- Joins the end of a linear drive's spindle to the customer's fork.
- Datum: the spindle's shoulder, z = 0, outward positive.
- Spindle end: M6 x 1 stud, 9.5 mm long, relieved to 4.7 mm over its first 2 mm. A flat, 2.4 mm from the axis, covers the last 7 mm.
- Fork: 12 mm pin, square to the spindle and parallel to that flat; arms 12 mm apart.
- The angle to the flat must stay fixed, so the part may stand up to 1 mm off the shoulder.
- Load: 800 N push and pull, with 0.93 Nm of twist.
- At full retraction it stops on a flat ring, 11.8 mm inside and 16.6 mm outside.
- Dry rooms, 5,000 a year.

Zinc casts this shape close to size. A jig then guides the drilling, reaming and tapping.

- The pin's hole is cored at 11.5 mm and reamed to 12 H7. The ring round it is 18.6 mm, so 800 N pulls the two sides at about 20 MPa.
- The shank is 16 by 9.8 mm. Its width bridges the 11.8 mm mouth of the stop ring, and its thickness fits between the fork's arms. It thins toward the tip.
- The M6 thread is 11 mm deep, enough for the whole stud. The drill point ends at 14 mm, so the pin's centre at 21 mm leaves 1 mm of metal between the holes.
- An M4 set screw, 5.2 mm from the shoulder, stands on the flat and fixes the angle, even with the eye backed off by 1 mm. Threadlocker secures the stud and the screw.

The part in build123d (millimetres):

```python
"""Eye."""

from math import radians, tan
from build123d import *

STUD_D = 6
EYE_BORE, EYE_D, EYE_AT, EYE_W, EYE_T, EYE_TIP_T = 12, 18.6, 21, 16, 9.8, 5  # the bore is reamed H7 for a 12 mm pin
EYE_CORED_D, EYE_EDGE = 11.5, 0.9
FITTING_DRAFT = 1.5
M6_CORE, EYE_TAPPED, EYE_DRILLED = 5, 11, 12.5
SET_SCREW_D = 4
SET_SCREW_AT = 5.2
UP = (Align.CENTER, Align.CENTER, Align.MIN)


def slope(angle):
    return tan(radians(angle))


def half_section(*corners):
    """The section of a round piece, from corners (diameter, z)."""
    with BuildSketch(Plane.XZ) as section:
        Polygon(*[(d / 2, z) for d, z in corners], align=None)
    return section.sketch


def round_body(*steps):
    """A solid about z through steps (diameter, z): a boss, a core, a drilled and chamfered hole."""
    ends = [(0, z) for d, z in (steps[-1], steps[0]) if d]
    with BuildPart() as body:
        revolve(half_section(*steps, *ends), Axis.Z)
    return body.part


def eye_blank():
    """The eye as cast, z = 0 at its shoulder; the die parts on x = 0."""
    with BuildPart() as eye:
        with BuildSketch(Plane.YZ) as outline:
            Rectangle(EYE_W, EYE_AT, align=(Align.CENTER, Align.MIN))
            with Locations((0, EYE_AT)):
                Circle(EYE_D / 2)
            fillet(outline.vertices().group_by(Axis.Y)[0], 1)
            fillet([v for v in outline.vertices() if 2 < v.Y < EYE_AT - 1], 3)
        extrude(amount=EYE_T, taper=FITTING_DRAFT)
        thinning = (EYE_T - EYE_TIP_T) / 2 / (EYE_AT + EYE_D / 2)
        split(bisect_by=Plane((EYE_T / 2, 0, 0), z_dir=(-1, 0, -thinning)))
        with Locations(Location((0, 0, EYE_AT), (0, 90, 0))):
            add(round_body((EYE_CORED_D, 0), (EYE_CORED_D + 2 * EYE_T * slope(FITTING_DRAFT), EYE_T)), mode=Mode.SUBTRACT)
        fillet(eye.faces().sort_by(Axis.X)[-1].edges(), EYE_EDGE)
        mirror(about=Plane.YZ)
    return eye.part


with BuildPart() as eye:
    add(eye_blank())
    with Locations(Location((0, 0, EYE_AT), (0, 90, 0))):
        Cylinder(EYE_BORE / 2, EYE_T, mode=Mode.SUBTRACT)
    point = EYE_DRILLED + M6_CORE / 2 * slope(31)
    add(round_body((STUD_D, 0), (STUD_D, EYE_TAPPED), (M6_CORE, EYE_TAPPED), (M6_CORE, EYE_DRILLED), (0, point)), mode=Mode.SUBTRACT)
    with Locations(Location((0, 0, SET_SCREW_AT), (-90, 0, 0))):
        Cylinder(SET_SCREW_D / 2, EYE_W, align=UP, mode=Mode.SUBTRACT)

result = eye.part
```
